- Sits on the main shaft of a three-position switch. It moves a shutter over the handle ports, and locks the shaft while the cable door is off.
- Datum: the shaft's axis, seen from the front; angles anticlockwise from the right.
- Shaft nose: 12 mm, 9 across flats, with the flats parallel to the line to the shutter's pin. An indicator's hub begins 4 mm in front of its shoulder.
- Shutter's pin: 6 mm, at 30 mm radius; -60° earthed, 0° open, 60° closed.
- A 3 mm thick lock tab stands at 90°. With the door on it spans radii 38.5 to 45.5 mm; with the door off, 20.5 to 27.5.
- The tab may drop only when earthed. The shaft may then turn to open but not on to closed, and at open the tab must not rise.
- If a closing spring were released then, the shaft would bring about 60 N m.
- 1,800 a year, indoors.

The lock can be drawn as a flat cam in the same plate as the crank arm. I cut it from 4 mm S235, which fills the space up to the indicator, broach the flats for a press fit and ream the pin's seat.

From the pin's line a solid sector of 36 mm radius runs to 80°. A ring, 30 to 36 mm, carries on to 142°. Earthed, the ring ends at 82°, just short of the tab, which can drop. At open the ring covers the tab and holds it down, with 2.5 mm to spare. Turned on towards closed, the sector's edge meets the tab after about 6°. With the door on, the tab clears the rim by 2.5 mm.

The 60 N m is not met. Two 8 mm flats in 4 mm plate carry about 16 N m at 250 MPa. The lock is therefore only a second barrier, and the handle port must be barred as well.

CAD program (CadQuery, mm):

```python
"""Shutter crank. With the door off, the lock tab stands inside its ring: the switch can be opened for a cable test, but the sector stops it there, and the ring keeps the tab down."""

import math
import cadquery as cq

TIGHT = 0.03
PLATE_T = 4
NOSE_D = 12
NOSE_FLATS = 9
SHUTTER_R = 30
SHUTTER_PIN = 6
LOCK_RING = (30, 36)
LOCK_ARC = (80, 142)


def polar(r, angle, about=(0, 0)):
    return about[0] + r * math.cos(math.radians(angle)), about[1] + r * math.sin(math.radians(angle))


def arm(ra, b, rb):
    """A lever's outline between two round ends."""
    lean = math.degrees(math.acos((ra - rb) / b[0]))
    return (
        cq.Workplane("XY")
        .moveTo(*polar(ra, lean))
        .threePointArc((-ra, 0), polar(ra, -lean))
        .lineTo(*polar(rb, -lean, b))
        .threePointArc(polar(rb, 0, b), polar(rb, lean, b))
        .close()
    )


def flatted(d, flats):
    """A circle with two flats."""
    return (
        cq.Workplane("XY")
        .circle(d / 2)
        .extrude(PLATE_T)
        .intersect(cq.Workplane("XY").rect(2 * d, flats).extrude(PLATE_T))
    )


sector = (
    cq.Workplane("XY")
    .lineTo(LOCK_RING[1], 0)
    .threePointArc(polar(LOCK_RING[1], LOCK_ARC[1] / 2), polar(LOCK_RING[1], LOCK_ARC[1]))
    .lineTo(*polar(LOCK_RING[0], LOCK_ARC[1]))
    .threePointArc(polar(LOCK_RING[0], sum(LOCK_ARC) / 2), polar(LOCK_RING[0], LOCK_ARC[0]))
    .close()
    .extrude(PLATE_T)
)

pin = cq.Workplane("XY").center(SHUTTER_R, 0).circle((SHUTTER_PIN - TIGHT) / 2).extrude(PLATE_T)

crank = (
    arm(12, (SHUTTER_R, 0), 7)
    .extrude(PLATE_T)
    .union(sector)
    .cut(flatted(NOSE_D - TIGHT, NOSE_FLATS - TIGHT))
    .cut(pin)
)

result = crank
```
